A servo motor's magnet ring is glued on a steel shaft, with a collar in front of it. Behind it there is no stop yet. Design one, so that the magnets can't creep toward the bearing if their bond ages.

Take the magnet ring's rear face as datum. The shaft is Ø51 mm for another 6.5 mm, then steps down for the rear bearing. The magnet ring is Ø73 mm outside. Around it the stator's bore is Ø74 mm, and its windings, further back, start at Ø76 mm. The rotor weighs 0.7 kg and turns at 3200 rpm; a hard knock along the shaft may reach 20 g. The stop goes on from the rear, after the magnets. 1000 a year, in a dry, closed motor.

A knock of 20 g on 0.7 kg is about 140 N, which a bonded ring holds easily: between its chamfers, its bore has 830 mm² of glue area. A nut would need a thread on the shaft and a circlip a groove, so a plain ring it is.

I turn it from glass-epoxy tube. This expands nearly like the steel shaft, so heat hardly works the bond, and a plain turned ring needs no balancing of its own.

C45 hollow bar would expand just like the shaft, but it is magnetic. Flat against the magnets' ends, it would lead part of their flux from pole to pole past the stator, and the motor would lose some torque; how much depends on the magnets. Glass-epoxy isn't magnetic and leaves the flux to the stator.

The bore is Ø51.08 mm for a 0.04 mm glue line. Six millimetres of width leave 0.5 mm before the shaft's step, so the ring never touches the bearing. Outside it is Ø72 mm: it backs nearly the whole face of the magnet ring and keeps 1 mm from the stator's bore. All its edges have a small chamfer. It can't rust and needs no finish, but it is turned under dust extraction and washed before assembly: glass dust harms lungs and bearings.

CAD program (CadQuery, mm):

```python
"""Rotor ring L. The magnet ring's rear face is at z = 154.5, and z runs on toward the rear bearing."""

import cadquery as cq

BOND = 0.08
LEAD_IN = 0.4
PILOT = 2
LIP = 1.5
AIR = 1  # between parts that turn past each other

# z runs from the turning seam toward the cap.
roller_z = 9
roller_width = 16
race_clamp_t = 5
gear_length = 57
shaft_seal_width = 4
ball_width = 7
stator_bore = 74
stator_width = 45
winding = 7
rotor_bore = 51

roller_end = roller_z + roller_width
gear_z = roller_end + race_clamp_t
gear_end = gear_z + gear_length
floor_z = gear_end + PILOT
ball_z = floor_z + shaft_seal_width + LIP
floor_end = ball_z + ball_width
stack_z = floor_end + AIR + winding
stack_end = stack_z + stator_width


def make_rotor_ring():
    """Of glass-epoxy: steel against the magnets' ends would lead their flux past the stator."""
    return (
        cq.Workplane("XY", origin=(0, 0, stack_end))
        .circle((stator_bore - 2) / 2)
        .circle((rotor_bore + BOND) / 2)
        .extrude(winding - 1)
        .faces("|Z")
        .edges()
        .chamfer(LEAD_IN)
    )


result = make_rotor_ring()
```
